- Locks a pair of angular contact bearings into the aluminium block of a ball-screw actuator.
- Datum: the upper face of the bearings, z = 0, on the screw's axis.
- It may press only on the outer ring, which is 26 mm outside. The inner ring, 15 mm outside, turns.
- A pulley's hub, 18 mm in diameter, turns in the middle. The pulley's flange spins at z = 9.3.
- The block's top face is at z = 8.5. Round the bearings' bore, the block can be opened up to 30 mm diameter above them.
- Load: 1.5 kN upward at heel strike, in every stride. The larger pull of push-off goes down into the block.
- It must be tightened from above, before the pulley is fitted, and must not work loose.
- Greasy, closed surroundings. 300 needed yearly.

There is no height for a cover plate with screws under the spinning pulley, so I make the retainer a threaded ring that sinks into the block. It is turned from 7075, whose strength suits a fine thread, and anodised.

The thread is M28 x 1, just larger than the bearings, and 4.8 mm long. At heel strike, 1.5 kN over about half of π × 27 × 4.8 mm gives 7 MPa of shear. Below the thread a plain nose of 25.6 mm presses on the outer ring.

The 20 mm bore leaves 1 mm round the turning hub and keeps well away from the inner ring. At 8.5 mm high, the ring ends flush with the block and 0.8 mm under the pulley. A slot 3 mm wide and 1.5 mm deep across the top takes the key. Threadlocker secures it.

The model, in CadQuery:

```python
"""Bearing retainer."""

import cadquery as cq

THRUST_D = 26
RETAINER_D, RETAINER_H, RETAINER_BORE, RETAINER_SLOT = 28, 8.5, 20, (3, 1.5)

RETAINER_OUTSIDE = [(THRUST_D / 2 - 0.2, 0), (THRUST_D / 2 - 0.2, 2.5), (RETAINER_D / 2, 3.7), (RETAINER_D / 2, RETAINER_H)]

ring = (
    cq.Workplane("XZ")
    .polyline([(RETAINER_BORE / 2, 0), *RETAINER_OUTSIDE, (RETAINER_BORE / 2, RETAINER_H)])
    .close()
    .revolve(360, (0, 0, 0), (0, 1, 0))
)
slot = (
    cq.Workplane("XY", origin=(0, 0, RETAINER_H - RETAINER_SLOT[1]))
    .rect(30, RETAINER_SLOT[0])
    .extrude(RETAINER_SLOT[1])
)

result = ring.cut(slot)
```
